- Eight of these per aircraft hold a quadcopter's roof over its base plate; 2,400 are needed a year.
- Datum: the pillar's axis and its lower end.
- Clear height between the plates: 36 mm.
- Below: an M3 x 8 screw through a 3 mm plate. Above: an M3 x 8 screw through a 2 mm plate.
- At the nose, an upright sheet stands with its face 3 mm from the axis.
- Plastic side covers and an antenna carrier slide down over the pillars and are located by them.
- The roof carries a 0.9 kg battery and a 0.15 kg camera, also upside down in flight.
- Use is outdoors in dry weather, with roofs taken off often for service.

Repeated service calls for metal threads, and weight counts eight times over, so I turn the pillar from 6061-T6 bar and anodise it black.

A diameter of 5 mm leaves 0.5 mm to the sheet at the nose and 1 mm of wall outside the M3 thread. It is plain and round for its whole length, so the covers slide over it from the top.

The screws reach 5 mm into the lower end and 6 mm into the upper one. Both ends are tapped 8 mm deep and drilled 10 mm, so a screw can't bottom before it clamps. The middle stays solid. Since the ends are the same, there is no wrong way up.

Small 0.2 mm chamfers start the screw and the covers.

CAD program (CadQuery, mm):

```python
"""Standoff."""

import cadquery as cq

POST_D, POST_H = 5, 36
POST_THREAD, POST_PITCH, POST_TAPPED, POST_DRILLED = 3, 0.5, 8, 10
SPACER_EDGE = 0.2

d = POST_D
length = POST_H
thread = POST_THREAD
pitch = POST_PITCH
tapped = POST_TAPPED
drilled = POST_DRILLED

core, edge = (thread - pitch) / 2, SPACER_EDGE
end = [(0, drilled + 0.6 * core), (core, drilled), (core, tapped), (thread / 2, tapped), (thread / 2, edge), (thread / 2 + edge, 0),
       (d / 2 - edge, 0), (d / 2, edge)]

result = (
    cq.Workplane("XZ")
    .polyline(end + [(r, length - z) for r, z in reversed(end)])
    .close()
    .revolve(360, (0, 0), (0, 1))
)
```
